- Function: carries a chair seat's pivot and slides along the rear leg when the chair folds.
- Leg: coated steel tube of 22 mm; its axis is the datum.
- Pivot: a 10 mm bolt square to the leg, its centre 28 mm from the axis.
- Along the bolt: a steel link's face lies 21 mm inboard of the leg's axis, and the bolt head's face 21.5 mm outboard. The block should fill that width at the bolt, with a little play.
- Elsewhere on the inboard side, stay within 16 mm of the axis, where the link's tube passes.
- Stop: with the chair open, the block meets a steel ring on the leg, 22.6 mm inside and 27 mm outside, 38 mm above the bolt's centre. Push: up to 970 N.
- The seat brings about 900 N through the bolt.
- Travel: 133 mm, without grease and without jamming. Outdoors.
- Two per chair, 200,000 a year.

Jamming decides the length. The bolt pulls 28 mm off the leg's axis, and a sleeve of length L binds once friction passes L / (2 x 28). At 72 mm that limit is 1.3, far above nylon on paint.

The block is injection moulded in glass-filled nylon (PA6-GF30), which slides dry. The sleeve has a 22.6 mm bore and a 3.5 mm wall at its middle. Its upper end meets the ring on about 140 mm², so 970 N gives 7 MPa.

The pivot sits in a round boss, 44 mm across and 26 mm wide. A solid boss would sink and cool slowly, so it is cored from both sides to a 3.6 mm web with 2.2 mm ribs. Only a 17 mm hub runs out to the full 41.4 mm, leaving 0.3 mm to the link and 0.8 mm to the bolt's head. Both bores widen slightly from their middles, so that the mould's pins draw out each way.

The model, in FreeCAD:

```python
"""Pivot block. A sleeve along Y that slides on the rear leg, with a ribbed boss along Z for the seat's pivot.

The origin is on the leg's axis, beside the bolt's centre at X = -28. +Y points down the leg: the upper end, which meets the ring, is at Y = -38.
"""

from math import radians, tan
import FreeCAD as App
import Part
from FreeCAD import Vector

TUBE = 22
LEG_X = 296
AXLE = 10
PLAY = 0.3
STAY_WALL = 2
BLOCK_REACH = 28
WALL, DRAFT = 3, 1
SLEEVE_SPAN, SLEEVE_R, BOSS_R, BOSS_HALF, HUB_R = (-38, 34), 14.8, 22, 13, 8.5
STAY_SPACER = 10
Y = Vector(0, 1, 0)
Z = Vector(0, 0, 1)
R = TUBE / 2
SIDES = (-1, 1)  # the two ways that each bore opens
STAY_X = LEG_X - R - STAY_SPACER - STAY_WALL
HUB_HALF = LEG_X - STAY_X - STAY_WALL - PLAY


def sleeve_core(direction, r, waist=Vector(0, 0, 0), long=60):
    """One half of a moulded bore, which opens from its waist toward its end."""
    return Part.makeCone(r, r + long * tan(radians(0.6 * DRAFT)), long, waist, direction)


boss = Vector(-BLOCK_REACH, 0, 0)
rim_r = BOSS_R - BOSS_HALF * tan(radians(DRAFT))

# the drafted boss with a hub at each end
profile = [
    (0, -HUB_HALF),
    (HUB_R - 0.2, -HUB_HALF),
    (HUB_R, -BOSS_HALF),
    (rim_r, -BOSS_HALF),
    (BOSS_R, 0),
    (rim_r, BOSS_HALF),
    (HUB_R, BOSS_HALF),
    (HUB_R - 0.2, HUB_HALF),
    (0, HUB_HALF),
    (0, -HUB_HALF),
]
outline = Part.makePolygon([boss + Vector(x, 0, z) for x, z in profile])
block = Part.Face(outline).revolve(boss, Z, 360)

# pockets between the ribs, from both faces
depth = BOSS_HALF - 1.8
inset = depth * tan(radians(DRAFT))
mouth = boss - Z * BOSS_HALF
pockets = Part.makeCone(BOSS_R - WALL, BOSS_R - WALL - inset, depth, mouth, Z)
pockets = pockets.cut(Part.makeCone(HUB_R + 0.3, HUB_R + 0.3 + inset, depth, mouth, Z))
rib_section = Part.makePolygon([
    mouth + Vector(-BOSS_R, y, z)
    for y, z in [
        (-2.2 / 2, 0),
        (2.2 / 2, 0),
        (2.2 / 2 + inset, depth),
        (-2.2 / 2 - inset, depth),
        (-2.2 / 2, 0),
    ]
])
rib = Part.Face(rib_section).extrude(Vector(2 * BOSS_R, 0, 0))
for angle in (0, 60, 120):
    pockets = pockets.cut(rib.rotated(boss, Z, angle))
block = block.cut(pockets).cut(pockets.mirror(Vector(0, 0, 0), Z))

sleeve = Part.makeCylinder(SLEEVE_R, SLEEVE_SPAN[1] - SLEEVE_SPAN[0], Y * SLEEVE_SPAN[0], Y)
block = block.fuse(sleeve)

for s in SIDES:
    block = block.cut(sleeve_core(Y * s, R + PLAY))
    block = block.cut(sleeve_core(Z * s, (AXLE + PLAY) / 2, boss))

result = block.removeSplitter()
Part.show(result)
```
